We need the corner upright of a welded machine cabinet, four to a cabinet and 120 a year.

Heights are from the floor. The upright stands on a steel pad, 95 mm square, whose top is at 97 mm, and carries a steel table plate whose underside is at 722 mm. It stands flush in the pad's outer corner, and a caster's foot pushes up near the pad's middle. Horizontal members 40 mm square are welded to its two inner faces, centred at 117 and 702 mm; the front pair takes one more at 612 mm. A thin side skin is welded to it, set just inside its outer face. The left rear upright also has a shelf's edge welded to its outer face, from 612 to 722 mm, which brings at most 16 N m.

The machine weighs up to 260 kg and may rock onto two corners on a bad floor, so count on 1,280 N down each upright. A moving gantry on top pushes sideways with 325 N, shared by four. The table must not sway visibly. Dry factory hall.

Sway matters here, not strength, so the section should be wide and thin. I take 40 × 40 × 2 mm square tube in S235: it welds readily, and its faces match the 40 mm members, so every joint is a square butt.

- **Length:** 722 − 97 = 625 mm, sawn square at both ends.
- **Compression:** 1,280 N on about 297 mm² is 4.3 MPa. The caster's foot pushes about 28 mm off the tube's axis both ways. Even if the upright took all of that alone, it would add 1,280 × 28 / 3,500 = 10 MPa each way. That makes some 25 MPa at one corner of the tube, far below the 235 MPa at which S235 yields.
- **Sway:** each upright takes 325 / 4 = 81 N over the 545 mm between the members. With both ends held, that is 81 × 545³ / (12 × 206,000 × 70,000) = 0.08 mm, and about 6 MPa of bending.

There are no holes or end cuts. All four are then alike, with no left or right and no front or rear, and the saw needs one stop. The 3 mm corner radius leaves a flat for the skin's edge just inside the outer face. The tube is coated together with the welded cabinet.

The part in FreeCAD (millimetres):

```python
"""Leg, drawn lying along x; the origin is at its middle, which stands 409.5 mm above the floor."""

import FreeCAD as App
import Part
from FreeCAD import Vector

TABLE_Z = 730
TABLE_T = 8
TUBE, TUBE_WALL, TUBE_R = 40, 2, 3
CASTER_H = 87
PAD_T = 10
FRAME_LOW, FRAME_HIGH = CASTER_H + PAD_T, TABLE_Z - TABLE_T


def rounded_bar(length, width, radius):
    bar = Part.makeBox(length, width, width, Vector(-length / 2, -width / 2, -width / 2))
    long_edges = [e for e in bar.Edges if abs(e.CenterOfMass.x) < 0.001]
    return bar.makeFillet(radius, long_edges)


def tube(length):
    outside = rounded_bar(length, TUBE, TUBE_R)
    inside = rounded_bar(length, TUBE - 2 * TUBE_WALL, TUBE_R - TUBE_WALL)
    return outside.cut(inside)


leg = tube(FRAME_HIGH - FRAME_LOW)

result = leg
Part.show(result)
```
